In a 48 V motor each stator tooth is wound with enamelled wire, and something must keep the wire off the iron along each side of the tooth.
- The tooth's side, seen from the end, with x from the motor's axis along the tooth and y sideways: (10.87, 2.14), (11.6, 1.3), (16.2, 1.3), (16.2, 3.5), then the joint with the next tooth at (15.74, 4.22). The two corners at y = 1.3 are rounded by 0.25 mm.
- The iron is 22.5 mm long. A moulded cap with a 1 mm plate of the same outline lies on each end, but the front one stops at y = 3.8, short of the joint.
- The coil leaves at most 0.15 mm of thickness.
- The teeth are pushed together after winding, so nothing may get caught in the joint.
- The winding runs at about 115 °C, and up to 155 °C at the limit.
- 480,000 a year.

With 0.15 mm to spare, a moulded wall is out and film is the choice. This is a class F laminate of PET film and aramid, 0.125 mm thick in all, which bears 155 °C. It is cut from the roll on a steel-rule die and creased hot over a form, which is cheap at 480,000 a year.

Three creases make it follow the tooth from the tip, along the flank and out under the yoke. It stops 0.1 mm short of the joint, so it is not pinched when the teeth close. It is 24.5 mm long and laps 1 mm over the cap at each end. Without that lap the wire could touch the iron's sharp end edge through the seam between film and cap.

The model, in FreeCAD:

```python
"""Slot liner. Lines one side of a tooth from its tip to the joint, and laps over both insulators; it is built about its middle."""

import math

import FreeCAD as App
import Part
from FreeCAD import Vector

TEETH = 12
HALF_PITCH = 180 / TEETH
SHEET_T, SHEETS = 0.5, 45
STACK_L = SHEET_T * SHEETS
TOOTH_W = 2.6
TIP_BACK = 11.6
TIP_EDGE = 11.05
SLOT_MOUTH = 1.5
YOKE_X, YOKE_KNEE, JOINT_R = 16.2, 3.5, 16.3
LINER_T, LINER_R, LINER_PROUD, LINER_SHORT = 0.125, 0.175, 1, 0.1


def in_slot(x, y):
    """A point beside the tooth that lies along +x: x along the middle of its slot, y from there toward the tooth."""
    return App.Rotation(Vector(0, 0, 1), HALF_PITCH).multVec(Vector(x, -y, 0))


def left(d):
    """The direction square to d, on its left."""
    return Vector(-d.y, d.x, 0)


def rounded_line(points, radius, inset):
    """Edges along points, whose left-hand corners are rounded to radius, then moved to the left by inset."""
    ways = [(q - p).normalize() for p, q in zip(points, points[1:])]
    edges = []
    start = points[0] + left(ways[0]) * inset
    for p, a, b in zip(points[1:-1], ways, ways[1:]):
        setback = radius * math.tan(a.getAngle(b) / 2)
        centre = p - a * setback + left(a) * radius
        arc_start = centre - left(a) * (radius - inset)
        arc_middle = centre + (p - centre).normalize() * (radius - inset)
        arc_end = centre - left(b) * (radius - inset)
        edges.append(Part.LineSegment(start, arc_start).toShape())
        edges.append(Part.Arc(arc_start, arc_middle, arc_end).toShape())
        start = arc_end
    end = points[-1] + left(ways[-1]) * inset
    edges.append(Part.LineSegment(start, end).toShape())
    return edges


SLOT_WALL = [in_slot(TIP_EDGE, SLOT_MOUTH / 2), Vector(TIP_BACK, TOOTH_W / 2, 0), Vector(YOKE_X, TOOTH_W / 2, 0), Vector(YOKE_X, YOKE_KNEE, 0), in_slot(JOINT_R, 0)]
LINER_WALL = [*SLOT_WALL[:-1], SLOT_WALL[-1] + (SLOT_WALL[-2] - SLOT_WALL[-1]).normalize() * LINER_SHORT]
LINER_L = STACK_L + 2 * LINER_PROUD

back = rounded_line(LINER_WALL, LINER_R + LINER_T, 0)
front = rounded_line(LINER_WALL, LINER_R + LINER_T, LINER_T)
ends = [
    Part.LineSegment(LINER_WALL[0], LINER_WALL[0] + left((LINER_WALL[1] - LINER_WALL[0]).normalize()) * LINER_T).toShape(),
    Part.LineSegment(LINER_WALL[-1], LINER_WALL[-1] + left((LINER_WALL[-1] - LINER_WALL[-2]).normalize()) * LINER_T).toShape(),
]
profile = Part.Face(Part.Wire(Part.sortEdges(back + front + ends)[0]))
profile.translate(Vector(0, 0, -LINER_L / 2))
liner = profile.extrude(Vector(0, 0, LINER_L))

result = liner
Part.show(result)
```
